- Nacelle floor, and lid of the welded box frame below.
- Datum: tower axis, y upwind, mm.
- Frame sides: outer faces x -340 and 640. Webs at y -170, 240, 740, each with five upward tabs 100 × 6, 195 apart about x 150, that end 3 below the floor's top.
- Hood rim: x -450 to 750, y -590 to 1040; seal 10 wide. Latches under the right edge at y -250 and 560.
- Gearbox bolts M20: x -234 and 388, y 734 and 1002.
- Generator bolts M20: x -395 and 11, y -75 and 236; its seats reach x -429.
- All these bolts end 2 below the floor's top.
- Yaw drive, lowered from above: x -151 to 435, y -526 to -206.
- Cables descend at x 0, y 0 and 60.
- Lifting ears of the frame sides, 56 × 6, stand up through the floor at y -505 and 870. The hood switch's lug has a tab 40 × 6 at x 715, y -385.
- Coupling guard: two M6 screws at x -282 and -102, y 521. Anemometer cable: gland M16 × 1.5 at x 700, y -430. Ten cable ties hold to the floor.
- Generator air descends within x -428 to 45, y 273 to 378.
- About 0.19 m³/s of cooling air enters, without rain.
- Braking: 17 kNm / 0.622 m = 27 kN on each gearbox side.
- 12 yearly.

One 6 mm S355 plate, 1,200 × 1,630 mm, closes the frame into a stiff box and carries the machinery's seats.

- **Joint to the webs:** nobody can weld inside the closed box. The webs' tabs enter 15 slots of 100.2 × 6.2 mm and are welded from above.
- **Air inlets:** the plate overhangs the frame by 110 mm on each side. Six rows of 20 slots, 60 × 8 mm, look down there, out of the rain. Their 0.056 m² keeps the air below 3.4 m/s (0.19 / 0.056). The rows leave gaps for the generator's seats and the latches.
- **Yaw drive hatch:** 606 × 332 mm, with 6 to 11 mm round the drive.
- **Generator air:** two windows of 170 × 92 mm lead it into the frame.
- **Bolt tips:** eight 22 mm holes clear them, but three of these run into web slots: those of both gearbox bolts at y 734, and of the generator bolt at x 11, y 236. There the tips would reach 2 mm down into the 3 mm of weld over the tabs, and the bolts would jam before they clamp. So once the tabs are welded, and before the seats go on, these three holes are milled out again, 22 mm wide and 6 mm deep. The milling takes only weld and the tabs' ends, so the plate's own shape, which the program builds, stays the same. About 80 mm of weld stays on each gearbox tab, enough for half of one side's 27 kN: 13,500 / (80 × 3) = 56 N/mm².

Laser cutting suits so many openings at 12 a year. Three small holes are drilled and tapped, and the deck is painted with the frame.

CAD program (build123d, mm):

```python
"""Deck. x and y count from the tower's axis, z from the rotor's axis; the deck's top is at z -270."""

import math
from build123d import *

CLEAR = {6: 6.6, 8: 9, 10: 11, 12: 13.5, 16: 18, 20: 22, 24: 28}
MOTOR_GLAND = 16
NACELLE_X = 150
ROTOR_X = 200
DECK_Z = -270
PLATE_T = 6
FRAME_W = 980
FRAME_WEBS = (-170, 240, 740)
WEB_TAB, WEB_TABS = 100, (-390, -195, 0, 195, 390)  # the webs' tabs stand in slots of the deck and are welded from above
NACELLE_W, NACELLE_REAR, NACELLE_FRONT = 1200, -590, 1040
HOOD_T = 1.2
DECK_HATCH = ((-160, -532), (446, -200))  # over the yaw drive
DECK_SLOT = ((-30, -38), (230, 120))  # for the tower cables
AIR_INLETS = [(x, y) for x, row in ((-395, (-330, 550, 870)), (695, (-30, 290, 870))) for y in row]  # in the deck's overhangs, out of the rain
AIR_SLOT, AIR_SLOTS = (60, 8), 20
DECK_WINDOWS = (((-325, 280), (-155, 372)), ((-135, 280), (35, 372)))
LIFTING_EYES = (-505, 870)
EYE_W = 56
GEAR_Y = 868
SLOW_MODULE = 4
SLOW_TEETH = (87, 22)
FAST_MODULE = 2.5
FAST_TEETH = (119, 20)
MID_X = SLOW_MODULE * sum(SLOW_TEETH) / 2
FAST_X = MID_X + FAST_MODULE * sum(FAST_TEETH) / 2
CASE_BOLT_Z = 134
CASE_FEET = (-188, 434)
GENERATOR_X = ROTOR_X - FAST_X
FEET_X = 203
FEET_Y = (-75, 236)
SHROUD_FOOT = 34
COUPLING_GUARD_R, COUPLING_GUARD = 70, (398, 644)
HOOD_SWITCH_AT = (-385, -235)
HOOD_SWITCH_GAP = 3
SWITCH_LUG = 28
LUG_TAB, TAB_PLAY = 40, 0.2
ANEMOMETER_INLET = (700, -430)
TIE_HOLE, TIE_SPAN = 7, 20  # a cable tie passes through two holes, or through one and round an edge
HATCH_TIES, SWITCH_TIE, GLAND_TIE = [(x, -194) for x in (330, 230, 130, -15, -160, -300)], (540, -385), (560, -430)  # in the deck
TIES_ALONG_X, TIES_ALONG_Y = (*HATCH_TIES, SWITCH_TIE, GLAND_TIE), ((452, -335), (452, -235))
UP = (Align.CENTER, Align.CENTER, Align.MIN)


def polar(r, degrees):
    return r * math.cos(math.radians(degrees)), r * math.sin(math.radians(degrees))


def circle_of(d, count, start=0):
    return [polar(d / 2, start + 360 * k / count) for k in range(count)]


def block(x, y, z, mode=Mode.ADD):
    """A box between two values on each axis."""
    with Locations((sum(x) / 2, sum(y) / 2, sum(z) / 2)):
        Box(abs(x[1] - x[0]), abs(y[1] - y[0]), abs(z[1] - z[0]), mode=mode)


def boss(points, d, span, plane=Plane.XY, mode=Mode.ADD):
    """Cylinders at points of a plane, between two heights over it."""
    with Locations(*[plane.location * Pos(x, y, min(span)) for x, y in points]):
        Cylinder(d / 2, abs(span[1] - span[0]), align=UP, mode=mode)


def drill(points, d, span, plane=Plane.XY):
    boss(points, d, span, plane, Mode.SUBTRACT)


def tie_holes(along_x, along_y):
    return [(x + u, y + v) for ties, turn in ((along_x, 90), (along_y, 0)) for x, y in ties for u, v in circle_of(TIE_SPAN, 2, turn)]


UNDER_DECK = DECK_Z - PLATE_T
LEFT, RIGHT = NACELLE_X - NACELLE_W / 2, NACELLE_X + NACELLE_W / 2
COUPLING_GUARD_SCREWS = [(side * (COUPLING_GUARD_R + SHROUD_FOOT - 14), sum(COUPLING_GUARD) / 2) for side in (-1, 1)]  # x from the generator's axis
CASE_FOOT_POINTS = [(x, side * CASE_BOLT_Z) for x in CASE_FEET for side in (-1, 1)]
GENERATOR_FEET = [(side * FEET_X, -z) for side in (-1, 1) for z in FEET_Y]

plate = (UNDER_DECK, DECK_Z)
with BuildPart() as deck:
    block((LEFT, RIGHT), (NACELLE_REAR, NACELLE_FRONT), plate)
    with BuildSketch(Plane.XY.offset(DECK_Z)):
        for (x0, y0), (x1, y1) in (DECK_HATCH, DECK_SLOT, *DECK_WINDOWS):
            with Locations((x0, y0)):
                RectangleRounded(x1 - x0, y1 - y0, 25, align=Align.MIN)
        with Locations(*AIR_INLETS):
            with GridLocations(0, 2 * AIR_SLOT[1], 1, AIR_SLOTS):
                SlotOverall(*AIR_SLOT)
        with Locations(*[(NACELLE_X + x, y) for x in WEB_TABS for y in FRAME_WEBS]):
            Rectangle(WEB_TAB + TAB_PLAY, PLATE_T + TAB_PLAY)
        with Locations(*[(NACELLE_X + side * (FRAME_W - PLATE_T) / 2, y) for side in (-1, 1) for y in LIFTING_EYES]):
            Rectangle(PLATE_T + TAB_PLAY, EYE_W + TAB_PLAY)
        with Locations((RIGHT - HOOD_T - HOOD_SWITCH_GAP - SWITCH_LUG - PLATE_T / 2, HOOD_SWITCH_AT[0])):
            Rectangle(PLATE_T + TAB_PLAY, LUG_TAB + TAB_PLAY)
    extrude(amount=-PLATE_T, mode=Mode.SUBTRACT)
    drill([(GENERATOR_X + x, y) for x, y in COUPLING_GUARD_SCREWS], 6, plate)
    drill([*((ROTOR_X - x, GEAR_Y + z) for x, z in CASE_FOOT_POINTS), *((GENERATOR_X + x, -z) for x, z in GENERATOR_FEET)], CLEAR[20], plate)  # for the tips of the gearbox's and the generator's bolts; the three that meet web slots are milled out again after welding
    drill([ANEMOMETER_INLET], MOTOR_GLAND, plate)
    drill(tie_holes(TIES_ALONG_X, TIES_ALONG_Y), TIE_HOLE, plate)

result = deck.part
```
